- Closes the belt room in one prong of a robot's forearm against spatter and fumes.
- Datum: the bend axis and the prong's machined joint face. The prong's edge is an arc of 54 radius about that axis at the front, and one of 50 at the rear, about a point 389 behind and 44 below. The band between them runs level from the rear, then rises from 288 behind the axis.
- The joint rim is 10 wide, but only 5.5 round the front, where the seat of the bend axis's housing, 97 across, cuts into it. Nine M4 threads, 8 deep, lie on its middle line: at upper and lower edge 46, 140, 242 and 342 behind the axis, and one at the rear end.
- Pulley and screws turn inside, up to 9.2 above the joint face.
- Outside: at most 27 above that face, with nothing to snag.
- Light, as it rides far out on the arm. 900 a year.

The cover is a shallow dish, nearly 500 long, whose edge follows the prong. In A356 it is light. Sand casting makes the curved outline and the stiff rim in one piece from a cheap pattern.

It stands 16 above the joint face. A wall of 3 leaves 13 inside, nearly 4 clear of the turning screws. The sides start flush with the prong's edge and lean in by 2°, and the outer edge is rounded to 4, so it leaves the sand and slides past clamps.

The nine M4 screws sit in pockets 7.4 across, with 5 of metal under each head. Their heads lie 7 below the cover's top and about 1 within its sides. That is why the sides are so steep: set in by 0.5 and leaning by 10°, they would let each head stand up to 0.8 out, where a cable can snag. The steep sides add about 80 g. Beside each head they leave 0.9 of metal outside the pocket, which opens only through the rounded edge, some 5 above the head. Where a casting comes out 1 small, the pocket breaks through the side, but the head still lies within it. The pockets alone would leave only about 1 mm of wall toward the inside, so a boss 13 across backs each one there.

Only the joint face, pockets and holes are machined. Paint protects the rest.

CAD program (CadQuery, mm):

```python
"""Far cover, in the forearm's frame: the bend axis runs along y through x = 970, z = 0, and the joint face lies at y = 68.

The front is toward +x, the outside toward +y.
"""

import math
import cadquery as cq

UPPER_ARM = 970


def polar(r, angle, about=(0, 0)):
    return about[0] + r * math.cos(math.radians(angle)), about[1] + r * math.sin(math.radians(angle))


BELT_PITCH = 4.5
TWIST_BELT = (207, 15, 50)  # teeth of the belt, the driver and the driven pulley


def pitch_radius(teeth):
    return teeth * BELT_PITCH / math.tau


def belt_span(teeth, driver, driven):
    """The centre distance at which the belt is taut."""
    r1, r2, span = pitch_radius(driver), pitch_radius(driven), teeth * BELT_PITCH / 2
    for _ in range(20):
        lean = math.asin((r2 - r1) / span)
        span = (teeth * BELT_PITCH - math.pi * (r1 + r2) - 2 * lean * (r2 - r1)) / (2 * math.cos(lean))
    return span


MOTOR_DROP, KINK_X, PRONG_REAR_R, PRONG_NOSE_R, PRONG_RIM = -44, 682, 50, 54, 10
PRONG_Y = 68
COVER_Y = 84
COVER_WALL = 3
COVER_BOSS, BOSS_BLEND = 13, 5  # inside a cover, a boss backs each screw's pocket
COVER_GRIP = 5
SCREW_CLEAR, SCREW_HEAD = 4.5, 7.4
KINK_BLEND = 200
PARTING = PRONG_Y - 1.5
TWIST_MOTOR_X = UPPER_ARM - math.sqrt(belt_span(*TWIST_BELT) ** 2 - MOTOR_DROP ** 2)

REAR, KINK, NOSE = (TWIST_MOTOR_X, MOTOR_DROP), (KINK_X, MOTOR_DROP), (UPPER_ARM, 0)
rise = math.degrees(math.atan2(-MOTOR_DROP, UPPER_ARM - KINK_X))
flare = math.degrees(math.asin((PRONG_NOSE_R - PRONG_REAR_R) / math.dist(KINK, NOSE)))
under, over = rise - 90 - flare, rise + 90 + flare


def side_view(y):
    """The plane at y in which u is x and v is z; it looks toward the near side."""
    return cq.Workplane("XZ", origin=(0, y, 0))


def outline(y, arcs, inset=0):
    """A closed line of arcs (centre, radius, first normal, last normal) and their tangents; a hollow arc has a negative radius."""
    line, end = side_view(y), None
    for about, r, a, b in arcs:
        first, middle, last = (polar(r - inset, angle, about) for angle in (a, (a + b) / 2, b))
        if end is None:
            line = line.moveTo(*first)
        elif math.dist(end, first) > 1e-6:
            line = line.lineTo(*first)
        line, end = line.threePointArc(middle, last), last
    return line.close()


def kink(r, a, b, inset):
    """The blend at the kink, between the tangents with normals a and b."""
    about = polar((PRONG_REAR_R - r) / math.cos(math.radians(b - a) / 2), (a + b) / 2, KINK)
    return about, r - inset, a, b


def boss(spot, normal, lean, spread=0):
    """The way round a screw's boss, blended into the wall on both sides."""
    r = COVER_BOSS / 2
    return [
        (polar(-r - BOSS_BLEND, normal + lean, spot), BOSS_BLEND, normal - spread, normal + lean),
        (spot, -r, normal + lean, normal - lean),
        (polar(-r - BOSS_BLEND, normal - lean, spot), BOSS_BLEND, normal - lean, normal + spread),
    ]


def rim_spot(x, normal):
    """The point at x on the middle of the rim, where the rim's side has the given normal."""
    n = math.radians(normal)
    return x, MOTOR_DROP + (PRONG_REAR_R - PRONG_RIM / 2 - (x - KINK_X) * math.cos(n)) / math.sin(n)


# The outline of a prong: level under the motors, then rising to the wrist
prong = [
    (REAR, PRONG_REAR_R, 90, 180),
    (REAR, PRONG_REAR_R, 180, 270),
    kink(KINK_BLEND, -90, under, 0),
    (NOSE, PRONG_NOSE_R, under, rise),
    (NOSE, PRONG_NOSE_R, rise, over),
    kink(-KINK_BLEND, over, 90, 0),
]

# Screws on the prong's rim; the far prong has none at its nose, where the bend housing sits
sides = [(628, -90), (728, under), (830, under), (924, under), (924, over), (830, over), (728, over), (628, 90)]
rear_screw = (TWIST_MOTOR_X - PRONG_REAR_R + PRONG_RIM / 2, MOTOR_DROP)
cover_screws = [rim_spot(x, normal) for x, normal in sides] + [rear_screw]

# The hollow's outline goes round the bosses
inset = PRONG_RIM - 1
reach = COVER_BOSS / 2 + BOSS_BLEND
lean = math.degrees(math.acos((inset - PRONG_RIM / 2 + BOSS_BLEND) / reach))
side_bosses = [boss(rim_spot(x, normal), normal, lean) for x, normal in sides]

to_screw, to_blend = PRONG_REAR_R - PRONG_RIM / 2, PRONG_REAR_R - inset - BOSS_BLEND
rear_lean = math.degrees(math.acos((to_screw ** 2 + reach ** 2 - to_blend ** 2) / (2 * to_screw * reach)))
rear_spread = math.degrees(math.acos((to_screw ** 2 + to_blend ** 2 - reach ** 2) / (2 * to_screw * to_blend)))

room = [
    (REAR, PRONG_REAR_R - inset, 90, 180 - rear_spread),
    *boss(rear_screw, 180, rear_lean, rear_spread),
    (REAR, PRONG_REAR_R - inset, 180 + rear_spread, 270),
    *side_bosses[0],
    kink(KINK_BLEND, -90, under, inset),
    *side_bosses[1], *side_bosses[2], *side_bosses[3],
    (NOSE, PRONG_NOSE_R - inset, under, over),
    *side_bosses[4], *side_bosses[5], *side_bosses[6],
    kink(-KINK_BLEND, over, 90, inset),
    *side_bosses[7],
]

# The hollow narrows by 4 degrees toward its floor
floor = COVER_Y - COVER_WALL
narrowing = (floor - PARTING) * math.tan(math.radians(4))
hollow = cq.Workplane(
    obj=cq.Solid.makeLoft([outline(PARTING, room).val(), outline(floor, room, narrowing).val()], True)
).faces(">Y").edges().fillet(2)

skin = (
    outline(PARTING, prong)
    .extrude(-(COVER_Y - PARTING), taper=2)  # so steep that the screws' heads stay within the sides
    .faces(">Y").edges().fillet(4)
    .cut(hollow)
)

# The joint face, then the screws' pockets and holes
joint = side_view(PRONG_Y).center(770, 0).rect(1000, 400).extrude(5)
pockets = (
    side_view(PRONG_Y + COVER_GRIP).pushPoints(cover_screws)
    .circle(SCREW_HEAD / 2).extrude(-(COVER_Y - PRONG_Y - COVER_GRIP + 1))
)
holes = (
    side_view(PRONG_Y + COVER_GRIP).pushPoints(cover_screws)
    .circle(SCREW_CLEAR / 2).extrude(COVER_GRIP + 2)
)

result = skin.cut(joint).cut(pockets).cut(holes)
```
